A 15 kg wire spool rides on a welding robot's turret, and something must hold it there. Positions are forward of the turret's axis, left of its middle plane and up from the base. The turret offers a pad facing left at 186 mm, with M8 threads at -62 and -8 mm forward and 204 and 232 mm up. The spool's hub, held by one M12 screw, seats on a face 268 mm to the left, with its axis at -72 mm forward and 576 mm up. Motor cables bulge to 200 mm left above a height of 320 mm. A post for the wire's liner, with an M6 stud, stands at (-262, 648) mm. Spool and hub weigh 16.5 kg, centred 146 mm outside the pad. Allow 1 g sideways for starts and stops. 600 a year.

The hub's seat lies 82 mm outside the pad, and cables fill the space between. One 8 mm strip with two 45° bends bridges this: flat on the pad, out by 74 mm from a height of 290 mm, then upright again. At 320 mm its inner face is already 216 mm out, clear of the cables.

The highest bending is at the upper screws. The weight gives 162 N x 0.146 m = 24 N m, and 1 g outward at 344 mm above the upper screws adds 56 N m. The strip is 82 mm wide there, less two 9 mm holes, so 80,000 / (64 x 8² / 6) = about 117 MPa, well inside S355.

Higher up, the outline leans back to the spool's axis and runs on to the liner's post, whose M6 thread is tapped straight into the plate. It is laser-cut flat and bent with 12 mm inside radii.

CAD program (build123d, mm):

```python
"""Spool bracket."""

import math
from dataclasses import dataclass, replace
from build123d import *

PITCH = {3: 0.5, 4: 0.7, 5: 0.8, 6: 1, 8: 1.25, 10: 1.5, 12: 1.75, 16: 2, 20: 1.5}  # M20 is the fine thread of a plug
TAP_DRILL = {3: 2.5, 4: 3.3, 5: 4.2, 6: 5, 8: 6.8, 10: 8.5, 12: 10.2, 16: 14, 20: 18.5}
CLEARANCE = {3: 3.4, 4: 4.5, 5: 5.5, 6: 6.6, 8: 9, 10: 11, 12: 13.5, 16: 18}
COUNTERBORE = {3: 6.5, 4: 8, 5: 10, 6: 11, 8: 15, 10: 18, 12: 20}
WAYS = {"X": Vector(1, 0, 0), "Y": Vector(0, 1, 0), "Z": Vector(0, 0, 1)}


def point(axis, level, at=(0, 0)):
    """The point at `level` along an axis; `at` gives the two other coordinates, in the order x, y, z."""
    place = list(at)
    place.insert("XYZ".index(axis[-1]), level)
    return Vector(*place)


def way(axis):
    return WAYS[axis[-1]] * (-1 if axis[0] == "-" else 1)


def facing(axis, level, at=(0, 0)):
    """A place whose z looks along the axis."""
    return Plane(point(axis, level, at), x_dir=point(axis, 0, (1, 0)), z_dir=way(axis)).location


def across(axis, level):
    """The sketch plane square to an axis, with the two other coordinates as its own."""
    return {"X": Plane.YZ.offset(level), "Y": Plane.XZ.offset(-level), "Z": Plane.XY.offset(level)}[axis[-1]]


def grid(us, vs):
    return tuple((u, v) for u in us for v in vs)


def outline(corners, inset=0.0):
    """A face through corners (u, v, radius), counter-clockwise, drawn in by `inset` all round."""
    spots, turns = [Vector(c[0], c[1]) for c in corners], []
    for k, corner in enumerate(corners):
        a, b = (spots[k] - spots[k - 1]).normalized(), (spots[(k + 1) % len(spots)] - spots[k]).normalized()
        angle = math.atan2(a.cross(b).Z, a.dot(b))
        inward = (Vector(-a.Y, a.X) + Vector(-b.Y, b.X)).normalized()
        tip = spots[k] + inward * (inset / math.cos(angle / 2))
        radius = max(corner[2] - math.copysign(1, angle) * inset, 0.5) if len(corner) > 2 and corner[2] else 0
        leg, rise = radius * abs(math.tan(angle / 2)), math.copysign(radius / math.cos(angle / 2) - radius, angle)
        turns.append((tip - a * leg, tip + inward * rise, tip + b * leg))
    edges = []
    for k, (start, middle, end) in enumerate(turns):
        if (end - start).length > 1e-6:
            edges.append(Edge.make_three_point_arc(start, middle, end))
        if (turns[(k + 1) % len(turns)][0] - end).length > 1e-6:
            edges.append(Edge.make_line(end, turns[(k + 1) % len(turns)][0]))
    return Face(Wire(edges))


def prism(corners, axis, start, end, draft=0.0, edge=0.0, inset=0.0, mode=Mode.ADD):
    """Extrudes an outline along an axis. It narrows from start to end by `draft`, and `edge` rounds the far rim."""
    if not draft and not edge:
        return extrude(across(axis, start) * outline(corners, inset), end - start, dir=WAYS[axis], mode=mode)
    far = across(axis, end) * outline(corners, inset + abs(end - start) * math.tan(math.radians(draft)))
    solid = Solid.make_loft([(across(axis, start) * outline(corners, inset)).outer_wire(), far.outer_wire()], ruled=True)
    if edge:
        solid = solid.fillet(edge, solid.edges().filter_by_position(Axis((0, 0, 0), WAYS[axis]), end - 0.01, end + 0.01))
    return add(solid, mode=mode)


@dataclass(frozen=True)
class Holes:
    """A pattern of holes whose mouths lie at `level` and look along `axis`."""

    axis: str
    level: float
    points: tuple
    size: float  # the screw's thread; of plain and reamed holes, the diameter
    depth: float
    kind: str = "clear"  # clear, tapped (blind), nut (tapped through), plain or reamed
    sunk: float = 0  # depth of a counterbore
    runout: float = 2.5  # pitches that a blind tapped hole is drilled past its thread

    @property
    def d(self):
        return CLEARANCE[self.size] if self.kind == "clear" else self.size

    @property
    def drilled(self):
        return self.depth + self.runout * PITCH[self.size] if self.kind == "tapped" else self.depth

    def places(self, below=None):
        """Where the screws' heads bear, or so far below the mouths."""
        drop = self.sunk if below is None else below
        return [facing(self.axis, self.level, at) * Pos(0, 0, -drop) for at in self.points]

    def threads(self):
        return [dict(male=False, d=self.size, pitch=PITCH[self.size], **{"from": tuple(a.position), "to": tuple(b.position)})
                for a, b in zip(self.places(0), self.places(self.depth))]


def drill(*patterns):
    for holes in patterns:
        profile = [(holes.d / 2, 0), (holes.d / 2, -holes.depth)]
        if holes.sunk:
            head = COUNTERBORE[holes.size] / 2
            profile[:1] = [(head, 0), (head, -holes.sunk), (holes.d / 2, -holes.sunk)]
        if holes.kind == "tapped":
            core = TAP_DRILL[holes.size] / 2
            profile += [(core, -holes.depth), (core, -holes.drilled), (0, -holes.drilled - 0.6 * core)]
        else:
            profile.append((0, -holes.depth - 0.3 * holes.d * (holes.kind == "reamed")))
        tool = Solid.revolve(Plane.XZ * outline([(0, 0), *profile]), 360, Axis.Z)
        with Locations(*holes.places(0)):
            add(tool, mode=Mode.SUBTRACT)


SPOOL_PAD_Y = 186
SPOOL_TAPS = Holes("+Y", SPOOL_PAD_Y, grid((-62, -8), (204, 232)), 8, 15, "tapped")
SPOOL_AT, SPOOL_BRACKET_T, SPOOL_BEND_R = (-72, 576), 8, 12
SPOOL_CRANK = (290, 45, 74)  # where the bracket cranks outward, at what angle, and how far
SPOOL_Y = SPOOL_PAD_Y + SPOOL_CRANK[2] + SPOOL_BRACKET_T
SPOOL_BRACKET = [(-76, 190, 8), (6, 190, 8), (6, 385), (-22, 610, 40), (-278, 682, 12), (-292, 600, 12), (-128, 508, 30), (-76, 385)]
SPOOL_HOLES = replace(SPOOL_TAPS, level=SPOOL_PAD_Y + SPOOL_BRACKET_T, depth=SPOOL_BRACKET_T, kind="clear")
SPOOL_HUB_HOLE = Holes("-Y", SPOOL_Y - SPOOL_BRACKET_T, (SPOOL_AT,), 12, SPOOL_BRACKET_T)
LINER_POST_TAP = Holes("+Y", SPOOL_Y, ((-262, 648),), 6, SPOOL_BRACKET_T, "nut")

z, angle, out = SPOOL_CRANK
y, t, r = SPOOL_PAD_Y, SPOOL_BRACKET_T, SPOOL_BEND_R
rise, shift = out / math.tan(math.radians(angle)), t * math.tan(math.radians(angle / 2))
side = [(y, 180), (y + t, 180), (y + t, z - shift, r), (y + out + t, z + rise - shift, r + t), (y + out + t, 700), (y + out, 700), (y + out, z + rise, r),
        (y, z, r + t)]
with BuildPart() as bracket:
    prism(side, "X", -300, 20)
    prism(SPOOL_BRACKET, "Y", y - 1, SPOOL_Y + 1, mode=Mode.INTERSECT)
    drill(SPOOL_HOLES, SPOOL_HUB_HOLE, LINER_POST_TAP)

result = bracket.part
```
